A gearbox has a hollow shift rail, 14 mm thick with a 7 mm bore, that comes out through the case at both ends. This part covers one end, keeps the oil in and stops the rail. It fits a seat 24 mm in diameter and 8 mm deep; from the seat's floor the rail's end travels 96 mm outward, and there it must stop. On one side of the gearbox the part also takes the M10 end fitting of a push-pull cable, on the rail's axis, whose 6.4 mm tube reaches into the rail; on the other side an M10 plug closes the same hole. One design should serve both sides, 800 pieces a year, in mud and spray.

Everything here lies on one axis, so the cap is turned from C45 bar. Its bore is 18 mm, which leaves 2 mm round the rail so that the two never rub; the case does the guiding.

The bore ends in a flat floor 96 mm from the seat, and that floor is the stop. Behind it stand 10 mm of metal with an M10 thread right through. That is enough for the cable fitting or the plug, and the rail still lands on the ring of floor round the hole.

The spigot is 24.08 mm for a press fit in the seat. Outside, the cap grows to 28 mm. The shoulder sets its depth against the case, and the wall is 5 mm thick, which stands up to knocks.

CAD program (build123d, mm):

```python
"""Speed rail cap."""

from math import dist
from build123d import *

SLOT = 16
SPEED_TRAVEL = (-4 * SLOT, 2 * SLOT)
RAIL_CAP, RAIL_CAP_BORE, RAIL_CAP_SEAT, RAIL_CAP_END = 24, 18, 8, 10
GUIDE_THREAD = 10


def peg(d, a, b):
    return Solid.make_cylinder(d / 2, dist(a, b), Plane(origin=a, z_dir=Vector(b) - Vector(a)))


def bores(d, points, z0, z1):
    add([peg(d, (*p, z0), (*p, z1)) for p in points], mode=Mode.SUBTRACT)


def turned(start, outside, inside=(), edge=0.5):
    """Revolves steps (diameter, z where it ends) about Z; the outer corners are chamfered."""
    def stairs(steps):
        return [(d / 2, z) for (d, end), begin in zip(steps, [start] + [s[1] for s in steps]) for z in (begin, end)]
    corners = [Vector(r, z) for r, z in stairs(outside) + stairs(inside or [(0, outside[-1][1])])[::-1]]
    points = []
    for a, b, c in zip(corners[-1:] + corners, corners, corners[1:] + corners[:1]):
        sharp = b.X and (b - a).cross(c - b).Z > 0 and min((b - a).length, (c - b).length) > 1.9 * edge
        points += [b + (a - b).normalized() * edge, b + (c - b).normalized() * edge] if sharp and edge else [b]
    revolve(Face(Wire.make_polygon([(p.X, 0, p.Y) for p in points])), Axis.Z)


travel = SPEED_TRAVEL

deep = travel[1] - travel[0]
with BuildPart() as cap:
    turned(0.3, [(RAIL_CAP + 0.08, RAIL_CAP_SEAT), (RAIL_CAP + 4, deep + RAIL_CAP_END)])
    bores(RAIL_CAP_BORE, [(0, 0)], 0, deep)
    bores(GUIDE_THREAD, [(0, 0)], deep, deep + RAIL_CAP_END)

result = cap.part
```
